A motor's junction box, 108 x 73 mm at its rim, needs closing against coolant spray and opening again by fitters. From the rim's middle, M4 threads lie at (±49.5, ±32), (1, 32) and (-5, -32). A rubber gasket 328 mm long stands 0.5 mm above the bare metal rim and pushes back with about 1.4 kN when pressed flush. Inside, the end walls are 49 mm from the middle, the bosses of the middle screws come within 24.3 mm of the long centre line, blocks fill two corners beyond x = 38.6 and y = ±20.5, and the other two corners, 31 mm from the long centre line, are cut off by 10 mm. A stowed plug reaches to 5.2 mm below the rim. The lid must be earthed. 10,000 are made a year.

Pressed down on the rim, the lid meets metal on metal, so the gasket's squeeze doesn't depend on the fitter. The face stays unpainted and earths the lid through the rim. Die-cast A380 gives the shape with little machining: one facing cut round the lip and six 4.5 mm holes.

Each screw holds about 1,400 / 6 = 230 N of gasket force. The plate is 3.5 mm thick at the rim and 3 inside; I estimate 0.14 mm of lift between screws, which needs no ribs but should be tested.

A lip 3 mm high and 3 wide drops into the box with 0.5 mm of play at the end walls and leaves 2.2 mm over the stowed plug. The middle screws are staggered, so the lid fits one way only. The lip therefore narrows from 23.8 to 18.5 mm off the centre line at one end; turned round, it strikes the corner blocks.

The part in build123d (millimetres):

```python
"""Box lid. Its sealing face lies on z = 0 and stays bare, so that the box's bare rim earths it."""

import math
from functools import cache
from build123d import *

EDGE_R = 1.5
LEAD_IN = 0.5
STOCK = 0.5
CLEAR = {2: 2.4, 2.5: 2.9, 3: 3.4, 4: 4.5}
BOX_L = 108
BOX_W = 73
END_WALL = 5
MID_BLOCK = (-12.3, 8.3, 24.5)
LID_AT = (49.5, 32)
LID_MID = (1, -5)
RIM_BEND_R = 4.7
LID_BOSS_R = RIM_BEND_R + 3
LID_T, LID_WALL, LID_EDGE_R, LID_DRAFT, LID_SCREW = 3.5, 3, 0.5, (3, 6), (4, 10)
LIP_H, LIP_W, LIP_R, LIP_PLAY, LIP_END = 3, 3, 6, 0.5, 18.5  # the lid's lip is its pilot in the box; with its narrow rear end it enters one way only


def four(x, y):
    return [(x, y), (-x, y), (-x, -y), (x, -y)]


def oblong(length, width, radius):
    return [(x, y, radius) for x, y in four(length / 2, width / 2)]


def outline(corners):
    """The face inside corners (x, y) or (x, y, radius)."""
    points = [Vector(*corner[:2]) for corner in corners]
    turns = []
    for k, (point, corner) in enumerate(zip(points, corners)):
        back, ahead = (points[k - 1] - point).normalized(), (points[(k + 1) % len(points)] - point).normalized()
        radius, half = sum(corner[2:]), math.acos(back.dot(ahead)) / 2
        reach = radius / math.tan(half)
        turns.append((point + back * reach, point + (back + ahead).normalized() * (radius / math.sin(half) - radius), point + ahead * reach))
    with BuildSketch() as sketch:
        with BuildLine():
            for (start, middle, end), following in zip(turns, turns[1:] + turns[:1]):
                if (end - start).length > 1e-6:
                    ThreePointArc(start, middle, end)
                if (following[0] - end).length > 1e-6:
                    Line(end, following[0])
        make_face()
    return sketch.face()


def drafted(face, start, end, angle):
    """A face drawn along z from start to end, narrowing by the draft angle."""
    with BuildPart() as body:
        extrude(face, amount=abs(end - start), dir=(0, 0, 1), taper=angle)
        if end < start:
            mirror(about=Plane.XY, mode=Mode.REPLACE)
    return body.part.moved(Location((0, 0, start)))


LID_HOLES = four(*LID_AT) + [(LID_MID[0], LID_AT[1]), (LID_MID[1], -LID_AT[1])]


def lip_face(grow=0):
    """The outline of the lid's lip, which fits between the end walls and the middle screws' bosses; grow widens it all round."""
    x, y = BOX_L / 2 - END_WALL - LIP_PLAY, LID_AT[1] - LID_BOSS_R - LIP_PLAY
    side = [(-x, -y), (MID_BLOCK[1], -y), (x, -LIP_END)]
    with BuildSketch() as sketch:
        add(outline([(a, b, LIP_R) for a, b in side] + [(a, -b, LIP_R) for a, b in reversed(side)]))
        if grow:
            offset(amount=grow)
    return sketch.face()


@cache
def lid_hollow():
    """The room inside the lip, as the die forms it."""
    with BuildPart() as hollow:
        add(drafted(lip_face(-LIP_W), -LIP_H, LID_T - LID_WALL, LID_DRAFT[1]))
        fillet(hollow.faces().sort_by(Axis.Z)[-1].edges(), EDGE_R)
    return hollow.part


@cache
def box_lid_casting():
    with BuildPart() as casting:
        add(drafted(outline(oblong(BOX_L, BOX_W, EDGE_R)), -STOCK, LID_T, LID_DRAFT[0]))
        fillet(casting.faces().sort_by(Axis.Z)[-1].edges(), LID_EDGE_R)
        add(drafted(lip_face(STOCK), -STOCK, -LIP_H, LID_DRAFT[0]))
        fillet(casting.faces().filter_by(Plane.XY).sort_by(Axis.Z)[1].inner_wires()[0].edges(), 2 * STOCK)
        add(lid_hollow(), mode=Mode.SUBTRACT)
    return casting.part


with BuildPart() as lid:
    add(box_lid_casting())
    with BuildSketch():
        Rectangle(2 * BOX_L, 2 * BOX_W)
        add(lip_face(), mode=Mode.SUBTRACT)
    extrude(amount=-LIP_H, mode=Mode.SUBTRACT)
    chamfer(lid.faces().sort_by(Axis.Z)[0].outer_wire().edges(), LEAD_IN)
    with Locations(*LID_HOLES):
        Hole(CLEAR[LID_SCREW[0]] / 2)

result = lid.part
```
